- Job: joins a robot arm's turntable to its upper arm. Datum: the horizontal J2 axis where it crosses the vertical axis.
- Below: turntable face at 114 mm, 126 mm across, with a 62 mm spigot 2 mm high. M5 threads at radius 54.5, at 0, 70, 110, 180, 250 and 290° from the front, anticlockwise from above; 5 mm dowel at 210°.
- Left: gear output, 58 mm across, face 20 mm from the middle; eight M5 on a 46 mm circle, and on the same circle a 4 mm pin at the front, midway between two of them. Its 80 mm housing reaches in to 23 mm.
- Right: a 50 × 65 × 7 ball bearing, 30 to 37 mm from the middle, in line with the gear. A 4 mm gauge pin enters the right face 43 mm above J2, to set the joint's zero.
- Room: between cheeks 80 mm apart; a cross wall sweeps past 64 mm from J2, and its 15 mm rubber pads, 30.5 mm left of the middle, stop against this part's front and back at about ±121°.
- A 13.4 mm cable bundle rises through the middle and leaves right along J2. It is tied to a post, whose M4 stud sits in the left wall 64 mm below J2, and leaves through a 28 mm tube that stands on this part behind the gear's output, on two M3 screws 11 mm apart and 4.5 mm above J2. Fitters need access to it and to an earth terminal.
- Loads: 130 N m about J2; 280 N m about the vertical when a stop is hit.
- Indoors, dry. 400 a year.

The piece is a hollow column with a gear at one side of its head, a bearing at the other and a cable turning a corner inside. That is a cored shape, so I sand cast it in A356 on its side, over one core.

It is 76 mm wide, which leaves 2 mm to each cheek, and the head has a 50 mm radius, inside the sweep of the cross wall. Column walls are about 7 mm at the back, 6 mm at the sides and 4.5 to 5 mm in front, where the hatch face is milled. The foot spreads to a 122 mm disc to take the screws at radius 54.5.

The gear's output seats on an 8 mm web. Its screws go in from the right, through the bearing seat, so that side is open at 61 mm behind the bearing. Gear pilot and bearing must be in line but are cut from opposite sides. A 5 mm bore reamed with the pilot serves as datum for the bearing seat.

A 26 × 54 mm hatch in the front, on a face tilted 7° with the column's taper, gives access to harness and earth screw.

The part in FreeCAD (millimetres):

```python
"""Shoulder."""

import math
import FreeCAD as App
import Part
from FreeCAD import Vector

STOCK = 2  # machining stock on castings
DRAFT = 1.1
LEAD = 0.5  # lead-in chamfers
PRESS = 0.02  # interference of a bearing's or a dowel's seat
SLIP = 0.02  # goes on to the hole of a sliding dowel
DOWEL = 5
ORIGIN_PIN = 4
PITCH = {2.5: 0.45, 3: 0.5, 4: 0.7, 5: 0.8, 6: 1, 8: 1, 10: 1}  # M8 and M10 are fine threads
CLEAR = {2.5: 2.9, 3: 3.4, 4: 4.5, 5: 5.5, 6: 6.6, 8: 9}
CENTRE = [(0, 0)]


def polar(radius, angle, about=(0, 0)):
    return about[0] + radius * math.cos(math.radians(angle)), about[1] + radius * math.sin(math.radians(angle))


def ring(count, diameter):
    """A bolt circle; it straddles the first axis."""
    return [polar(diameter / 2, (180 + 360 * k) / count) for k in range(count)]


def grid(us, vs):
    return [(u, v) for u in us for v in vs]


def box(u0, u1, v0, v1, r):
    return [(u0 + r, v0 + r, r), (u1 - r, v0 + r, r), (u1 - r, v1 - r, r), (u0 + r, v1 - r, r)]


# A sealed strain wave unit. Its flange lies under z = 0 and its output looks along +z.
GEAR_25 = {"pilot": 80, "front": 30, "output": 58, "out_circle": 46, "out_count": 8, "out_screw": 5}
RECESS = 2  # depth of the pilot that takes a gear's output
J2_DRUM_SCREWS = grid((-5.5, 5.5), [4.5])
HALF = 38  # half the column's width, between the cheeks
HEAD_RADIUS, NECK_HALF = 50, 37
DISC_RADIUS, DISC_TOP, DISC_BOTTOM, DISC_PILOT = 61, -106, -114, 62
DISC_SCREWS = [polar(54.5, a) for a in (0, 70, 110, 180, 250, 290)]
DISC_DOWEL = polar(54.5, 210)
HATCH_TILT, HATCH_LEVEL = 7, 47.5
HATCH_SCREWS = grid((-17, 17), (-73, -7))
BEARING = (50, 65, 7)  # 6810
BEARING_SEAT = -30
SHOULDER_POST, SHOULDER_EARTH, J2_ORIGIN = (0, -64), (-6, -61), (0, 43)
J2_LEVEL = 50


def place(axis, level, u=0, v=0):
    """A point of the plane that crosses an axis at a level."""
    return {"X": Vector(level, u, v), "Y": Vector(u, level, v), "Z": Vector(u, v, level)}[axis]


def tangents(outline, inset=0):
    """Each circle of an outline as (centre, radius, where the outline meets it, where it leaves it)."""
    circles = [(u, v, r - inset) for u, v, r in outline]
    normals = []
    for (u0, v0, r0), (u1, v1, r1) in zip(circles, circles[1:] + circles[:1]):
        normals.append(math.degrees(math.atan2(v1 - v0, u1 - u0) - math.acos((r0 - r1) / math.hypot(u1 - u0, v1 - v0))))
    return [((u, v), r, normals[k - 1], normals[k]) for k, (u, v, r) in enumerate(circles)]


def contour(axis, level, outline, inset=0):
    arcs = []
    for centre, r, start, end in tangents(outline, inset):
        turn = (end - start) % 360
        arcs.append([place(axis, level, *polar(r, start + turn * part, centre)) for part in (0, 0.5, 1)])
    edges = []
    for arc, following in zip(arcs, arcs[1:] + arcs[:1]):
        edges.append(Part.Arc(*arc).toShape())
        edges.append(Part.LineSegment(arc[2], following[0]).toShape())
    return Part.Wire(edges)


def prism(axis, start, end, outline):
    """An outline drawn along an axis."""
    return Part.Face(contour(axis, start, outline)).extrude(place(axis, end - start))


def parted(low, high, outline, edge=0):
    """An outline drawn both ways from the parting at y = 0; it narrows by the draft and its far edges are rounded."""
    halves = []
    for end in (low, high):
        inset = abs(end) * math.tan(math.radians(DRAFT))
        half = Part.makeLoft([contour("Y", 0, outline), contour("Y", end, outline, inset)], True, True)
        if edge:
            rim = [e for e in half.Edges if all(abs(v.Y - end) < 1e-4 for v in e.Vertexes)]
            half = half.makeFillet(edge, rim)
        halves.append(half)
    return halves[0].fuse(halves[1]).removeSplitter()


def tilted(tools, tilt):
    for tool in tools:
        tool.rotate(Vector(0, 0, 0), Vector(0, 1, 0), tilt)
    return tools


def holes(side, level, spots, d, depth, how="drill", through=False, tilt=0):
    """Holes that enter from a side at a level. how: drill, tap, ream, mill or bore."""
    down = place(side[1], -float(side[0] + "1"))
    r = d / 2
    tools = []
    for spot in spots:
        top = place(side[1], level, *spot)
        tools.append(Part.makeCylinder(r, depth, top, down))
        if how == "bore":
            tools.append(Part.makeCone(r + LEAD, r, LEAD, top, down))
        elif how == "tap" and not through:
            core, run_out = r - PITCH[d] / 2, 3 * PITCH[d]
            tools.append(Part.makeCylinder(core, run_out, top + down * depth, down))
            tools.append(Part.makeCone(core, 0, 0.6 * core, top + down * (depth + run_out), down))
        elif how in ("drill", "ream") and not through:
            tools.append(Part.makeCone(r, 0, 0.6 * r, top + down * depth, down))
    return tilted(tools, tilt)


def flat(side, level, outline, height=2 * STOCK + 3, tilt=0):
    """A milled floor at a level, cleared to a height above it."""
    top = level + height * float(side[0] + "1")
    return tilted([prism(side[1], level, top, outline)], tilt)


def output_seat(gear, side, mouth, face, wall):
    """Room for a gear's nose, then pilot, screw holes and pin hole for its output at the level face."""
    floor = face + RECESS * float(side[0] + "1")
    return [
        # room for the gear
        *holes(side, mouth, CENTRE, gear["pilot"] + 2, abs(mouth - floor), "mill"),
        # output pilot H7
        *holes(side, floor, CENTRE, gear["output"], RECESS, "bore"),
        # output screws
        *holes(side, face, ring(gear["out_count"], gear["out_circle"]), CLEAR[gear["out_screw"]], wall, through=True),
        # output pin
        *holes(side, face, [polar(gear["out_circle"] / 2, 0)], gear["out_screw"] - 1, wall, "ream", True),
    ]


def datum_bore(face, wall):
    """Reamed with a gear's output pilot; the opposite bearing seat is set up on it."""
    return holes("+Y", face, CENTRE, DOWEL, wall, "ream", True)


def bearing_seat(gear, screw_seat):
    """The seat of a 6810, and through it the face under the opposite gear's output screws."""
    return [
        # spot face
        *holes("-Y", -HALF, CENTRE, BEARING[1] + 3, 1, "mill"),
        # bearing seat N7
        *holes("-Y", 1 - HALF, CENTRE, BEARING[1] - PRESS, BEARING[2], "bore"),
        # bearing shoulder
        *holes("-Y", BEARING_SEAT, CENTRE, BEARING[1] - 4, 4, "mill"),
        # screw seat
        *holes("-Y", screw_seat - STOCK - 1, CENTRE, gear["out_circle"] + 11, STOCK + 1, "mill"),
    ]


J2_FACE = J2_LEVEL - GEAR_25["front"]
J2_SCREW_SEAT = J2_FACE - 8
DISC_SEAT = DISC_TOP - 1
COLUMN = [(0, 0, HEAD_RADIUS), (3 - NECK_HALF, DISC_TOP - 3, 3), (NECK_HALF - 3, DISC_TOP - 3, 3)]


def shoulder_outside():
    disc = parted(-70, 70, box(-70, 70, DISC_BOTTOM - STOCK - 1, DISC_TOP + STOCK, 3))
    disc = disc.common(Part.makeCylinder(DISC_RADIUS, DISC_TOP - DISC_BOTTOM + 20, Vector(0, 0, DISC_BOTTOM - 10)))
    body = disc.fuse(parted(-HALF, HALF, COLUMN, edge=2)).removeSplitter()
    # the foot of the column, on top of the disc
    foot = [e for e in body.Edges
            if all(DISC_TOP < v.Z < DISC_TOP + 3 and math.hypot(v.X, v.Y) < DISC_RADIUS - 1 for v in e.Vertexes)]
    return body.makeFillet(2, foot)


def shoulder_room():
    inside = [(0, 0, HEAD_RADIUS - 7), (-25, DISC_TOP + 5, 5), (25, DISC_TOP + 5, 5)]
    room = prism("Y", BEARING_SEAT + 3, J2_SCREW_SEAT - STOCK, inside)
    room = room.fuse(prism("Y", 6 - HALF, HALF - 6, [(-24, DISC_TOP + 4, 5), (24, DISC_TOP + 4, 5), (30, -49, 5), (-30, -49, 5)]))
    room = room.cut(prism("Y", -HALF, 0, box(20, 44, -73, -58, 3)))  # earth boss, in a corner of the hatch
    return room.removeSplitter()


SHOULDER_CUTS = [
    # foot
    *flat("-Z", DISC_BOTTOM, box(-70, 70, -70, 70, 3)),
    # foot pilot H7
    *holes("-Z", DISC_BOTTOM, CENTRE, DISC_PILOT, 13, "bore"),
    # foot screws
    *holes("-Z", DISC_BOTTOM, DISC_SCREWS, CLEAR[5], 10, through=True),
    # foot dowel, sliding
    *holes("-Z", DISC_BOTTOM, [DISC_DOWEL], DOWEL + SLIP, 10, "ream", True),
    # seats of the side screws
    *flat("+Y", HALF + 1, box(-57, 57, DISC_SEAT, DISC_SEAT + 18, 8.5), DISC_RADIUS - HALF),
    *flat("-Y", -HALF - 1, box(-57, 57, DISC_SEAT, DISC_SEAT + 18, 8.5), DISC_RADIUS - HALF),
    # seats of the end screws
    *flat("+Y", -8, box(-56 - 15, -56 + 15, DISC_SEAT, DISC_SEAT + 18, 8.5), 56),
    *flat("+Y", -8, box(56 - 15, 56 + 15, DISC_SEAT, DISC_SEAT + 18, 8.5), 56),
    *output_seat(GEAR_25, "+Y", HALF, J2_FACE, 8 + STOCK),
    *datum_bore(J2_FACE, 8 + STOCK),
    # drum screws
    *holes("+Y", J2_FACE, J2_DRUM_SCREWS, 3, 8 + STOCK, "tap", True),
    # tie post
    *holes("+Y", HALF, [SHOULDER_POST], 4, 6, "tap", True),
    # origin pin
    *holes("-Y", -HALF, [J2_ORIGIN], ORIGIN_PIN, 6, "ream"),
    *bearing_seat(GEAR_25, J2_SCREW_SEAT),
    # hatch face
    *flat("+X", HATCH_LEVEL, box(-47, 47, -79, 28, 8.5), 4, HATCH_TILT),
    # hatch
    *flat("+X", HATCH_LEVEL - 8, box(-13, 13, -68, -14, 5.5), 8, HATCH_TILT),
    # hatch screws
    *holes("+X", HATCH_LEVEL, HATCH_SCREWS, 3, 8, "tap", tilt=HATCH_TILT),
    # earth screw
    *holes("+X", HATCH_LEVEL - 8, [SHOULDER_EARTH], 4, 6, "tap", tilt=HATCH_TILT),
]

shoulder = shoulder_outside().cut(shoulder_room())
for tool in SHOULDER_CUTS:
    shoulder = shoulder.cut(tool)

result = shoulder.removeSplitter()
Part.show(result)
```
